A grapple's cylinder and hoses hang between two frame cheeks, open to whatever the shells scoop up. Close that opening from below with a guard that comes off for service by hand tools.

Datum: the middle of the frame at its lowest line, x along the frame. The cheeks are 15 mm thick and 150 mm apart inside. Over a length of 221 mm, centred, their lower edges are cut back 8 mm, and the guard seats there. Each edge has M6 threads at x = ±30 and ±90, in mid-thickness.

As the shells shut, two links with their pin's washers swing up through this plane. They come in from the +x end as far as x = 42 and reach y = ±73. Rubble scrapes along the underside. Volume is 100 a year.

Rubble scrapes it, so the guard is 8 mm wear plate at 450 HB. That also fills the cut-back in the cheeks, so no edge hangs down to be caught. Laser cutting gives the outline; nothing needs bending.

The plate is 220 × 180 mm and covers both cheeks' edges. From the +x end a notch runs in to x = 30, 12 mm beyond the links' furthest point. It is 150 mm wide, the full space between the cheeks, which leaves the washers 2 mm a side. Its inner corners have a 10 mm radius. The two arms left beside it are 15 mm wide and rest on the cheeks along their whole length.

Eight M6 countersunk screws hold it, four a side. Hexagon heads would be ground off by the rubble. The 13.4 mm countersinks just fit the 15 mm arms, with 0.8 mm each side, so the holes must be well placed.

The part in CadQuery (millimetres):

```python
"""Belly guard, drawn upside down: z = 0 is its underside, on the frame's lowest line, and z points down."""

import cadquery as cq

CHEEK_T = 15
CHEEK_Y = 90
GUARD_L, GUARD_W, GUARD_T, GUARD_NOTCH = 220, 2 * CHEEK_Y, 8, (80, 2 * (CHEEK_Y - CHEEK_T))  # belly guard
GUARD_SCREWS = (-90, -30, 30, 90)
GUARD_SINK_D = 13.44  # ISO 10642 M6
GUARD_HOLES = [(x, s * (CHEEK_Y - CHEEK_T / 2)) for x in GUARD_SCREWS for s in (-1, 1)]

notch = (
    cq.Workplane("XY")
    .center(GUARD_L / 2, 0)
    .rect(2 * GUARD_NOTCH[0], GUARD_NOTCH[1])
    .extrude(-GUARD_T)
    .edges("|Z")
    .fillet(10)
)

guard = (
    cq.Workplane("XY")
    .rect(GUARD_L, GUARD_W)
    .extrude(-GUARD_T)
    .cut(notch)
    .pushPoints(GUARD_HOLES)
    .cskHole(2 * 3.3, GUARD_SINK_D, 90)
)

result = guard
```
